An attic hatch is a glued sandwich with an edge frame, and this is the edge member along one long side. It ties the skins together, carries the seal and holds the screws of the hinge and the stay.

Datum: x from the hatch's hinge edge, y from its centre line, depth from its loft face.

- Skins 3 thick; the space between them runs from depth 3 to 32.
- Hatch edge at y 326, x 0 to 1112. Below depth 27 a lip runs out 11 further all round.
- Seal: its foot, 2.9 thick and 4 long, is glued in just above the lip.
- Four cross-members have tongues 14 thick, at the inner skin, ending at y 296 with 6.5 corner radii: x 0 to 45, 201 to 261, 737 to 797, 1032 to 1112.
- Screws 5.5 mm, points at depth 27: hinge at x 75 and 122, y 304 (390 N along the hatch, 340 N pressing on the loft face); stay at x 566, 610 and 654, y 315 (1,080 N along, 620 N pulling off the loft face).
- Inner face no nearer the centre than y 270.
- 30,000 a year.

The screws decide the material: they need solid wood, so the rail is pine, planed to 29 mm thickness and routed. It is 45 mm wide above the lip and 56 at it. The inner face then lies at y 281, which gives each tongue a 15 mm lap and leaves 23 mm of wood inside the hinge screws.

The lap pockets are 14 mm deep, about half the thickness, with 0.1 mm all round for glue. Their corners have the tongues' radius, so a router cuts them without squaring.

The step leaves 5 mm of pine in the lip, which the outer skin backs up. A groove 3 high and 5 deep just above it takes the seal's foot. Pilots of 3.8 mm run to depth 28, 1 mm past the screw points, and stop 4 mm short of the outer skin. Each screw holds in 24 mm of pine.

The part in CadQuery (millimetres):

```python
"""Near rail."""

import cadquery as cq

FRAME_L = 1160
FRAME_W = 700
BOARD_T = 20
WALL_Y = FRAME_W / 2 - BOARD_T
GAP, HATCH_T, SKIN_T, LIP_W, LIP_T = 4, 35, 3, 11, 8
HATCH_L, HATCH_W = FRAME_L - 2 * (BOARD_T + GAP), 2 * (WALL_Y - GAP)
CORE_T = HATCH_T - 2 * SKIN_T
RAIL_W, LATCH_RAIL_W, BATTEN_W = 45, 80, 60
LAP_L, LAP_T, LAP_R, GLUE = 15, 14, 6.5, 0.1  # half laps
SPAN = HATCH_W - 2 * RAIL_W
GROOVE_W = 3
GROOVE_DEPTH = 5
PILOT = 3.8
PILOT_DEPTH = 28
LADDER_AT = (50, 106)
ANGLE_SCREWS = (75, 122)
ANGLE_SCREW_Y = 304
STAY_EYE = (610, 22)
MOUNT_SCREWS = (-44, 0, 44)
MOUNT_SCREW_Y = 315
BRACKET_AT = (181, 717)
RAIL_SCREWS = [(u, ANGLE_SCREW_Y) for u in ANGLE_SCREWS] + [(STAY_EYE[0] + du, MOUNT_SCREW_Y) for du in MOUNT_SCREWS]
BATTENS = [LADDER_AT[0] + s for s in BRACKET_AT]
CROSS = [(-LIP_W, RAIL_W), *[(u - BATTEN_W / 2, u + BATTEN_W / 2) for u in BATTENS], (HATCH_L - LATCH_RAIL_W, HATCH_L + LIP_W)]  # from, to
LIP_Z = LIP_T - HATCH_T


def edge_cut():
    """What the step and the seal's groove take away round the hatch."""
    base = cq.Workplane("XY", origin=(HATCH_L / 2, 0, LIP_Z))
    groove = (
        base.rect(HATCH_L + 4 * LIP_W, HATCH_W + 4 * LIP_W)
        .rect(HATCH_L - 2 * GROOVE_DEPTH, HATCH_W - 2 * GROOVE_DEPTH)
        .extrude(HATCH_T)
    )
    hatch = (
        cq.Workplane("XY", origin=(HATCH_L / 2, 0, LIP_Z + GROOVE_W))
        .rect(HATCH_L, HATCH_W)
        .extrude(HATCH_T)
    )
    return groove.cut(hatch)


hand = 1

rail = (
    cq.Workplane("XY", origin=(HATCH_L / 2, hand * (SPAN + RAIL_W + LIP_W) / 2, -SKIN_T))
    .rect(HATCH_L + 2 * LIP_W, RAIL_W + LIP_W)
    .extrude(-CORE_T)
    .cut(edge_cut())
)

for start, end in CROSS:
    lap = (
        cq.Workplane("XY", origin=((start + end) / 2, 0, -SKIN_T))
        .rect(end - start + 2 * GLUE, SPAN + 2 * LAP_L + 2 * GLUE)
        .extrude(-LAP_T)
        .edges("|Z")
        .fillet(LAP_R)
    )
    rail = rail.cut(lap)

pilots = (
    cq.Workplane("XY")
    .pushPoints([(u, hand * y) for u, y in RAIL_SCREWS])
    .circle(PILOT / 2)
    .extrude(-PILOT_DEPTH)
)

result = rail.cut(pilots)
```
